In each fork of a pallet truck, a crank pushes a long rod that lowers the load rollers. This part joins crank and rod, and sets the rod's length so that both fork tips stand level.

Measured from the crank pin's axis, along the rod:
- The crank is 40 mm thick, with an 18 mm radius round its 20 mm pin. At one end of its swing, a boss of 20 mm radius on it stands 18.5 mm toward the rod and 35 mm up.
- The pin is 62 mm long and must not stand out. A 4 x 28 mm roll pin through it, 26 mm off the centreline, holds it.
- The rod ends in an M20 x 1.5 thread that starts 44 mm from the axis; a jam nut locks it.
- Everything passes through an opening 76 mm wide, under ribs 17.9 mm above the axis.

Thrust is up to 35 kN. 600 a year.

A fork-shaped block with a thread in its back does both jobs. I mill it from C45 flat bar, since slot, bore and thread must line up and 600 a year don't pay for a forging die.

The block is 62 mm wide, flush with the pin, and passes the opening with 7 mm a side. A 42 mm slot gives the crank 1 mm of play on each side and leaves two 10 mm cheeks, which bear at 17,500/(20 × 10) = 88 MPa. The slot is 38 mm deep, which clears the crank's boss by 8 mm. Height is 28 mm, so the top stays almost 4 mm under the ribs, and the roll pin ends flush.

Behind the slot, 32 mm of steel carries the thread, and 26 mm of it is engaged. This bridge bends between the cheeks: 17.5 kN × 19.6 mm on 8 × 32²/6 = 1,365 mm³ is about 250 MPa, below C45's yield of some 300 MPa.

The part in CadQuery (millimetres):

```python
"""Clevis."""

import cadquery as cq

PLATE_T = 10
CRANK_T = 40
LINK_GAP = 1
WEB_Y = (CRANK_T + PLATE_T) / 2 + LINK_GAP
CRANK_STACK = 2 * WEB_Y + PLATE_T
ROD_THREAD = 20
CLEVIS_H, CLEVIS_L, CLEVIS_SLOT, CLEVIS_SLOT_R = 28, 70, 38, 6
PIN_BORE = 20
ROLL_PIN_D = 4

r = CLEVIS_H / 2
part = (
    cq.Workplane("XY")
    .moveTo(0, -r)
    .lineTo(CLEVIS_L, -r)
    .lineTo(CLEVIS_L, r)
    .lineTo(0, r)
    .threePointArc((-r, 0), (0, -r))
    .close()
    .extrude(CRANK_STACK / 2, both=True)
)

gap = CRANK_T / 2 + LINK_GAP
slot = (
    cq.Workplane("XY")
    .box(CLEVIS_SLOT + r + 1, CLEVIS_H, 2 * gap, centered=(False, True, True))
    .translate((-r - 1, 0, 0))
    .edges("|Y and >X")
    .fillet(CLEVIS_SLOT_R)
)
pin_bore = cq.Workplane("XY").circle(PIN_BORE / 2).extrude(CRANK_STACK, both=True)
roll_pin = cq.Workplane("XZ", origin=(0, 0, WEB_Y)).circle(ROLL_PIN_D / 2).extrude(r, both=True)
rod_thread = (
    cq.Workplane("YZ", origin=(CLEVIS_SLOT - 2, 0, 0))
    .circle(ROD_THREAD / 2)
    .extrude(CLEVIS_L - CLEVIS_SLOT + 2)
)

result = part.cut(slot).cut(pin_bore).cut(roll_pin).cut(rod_thread)
```
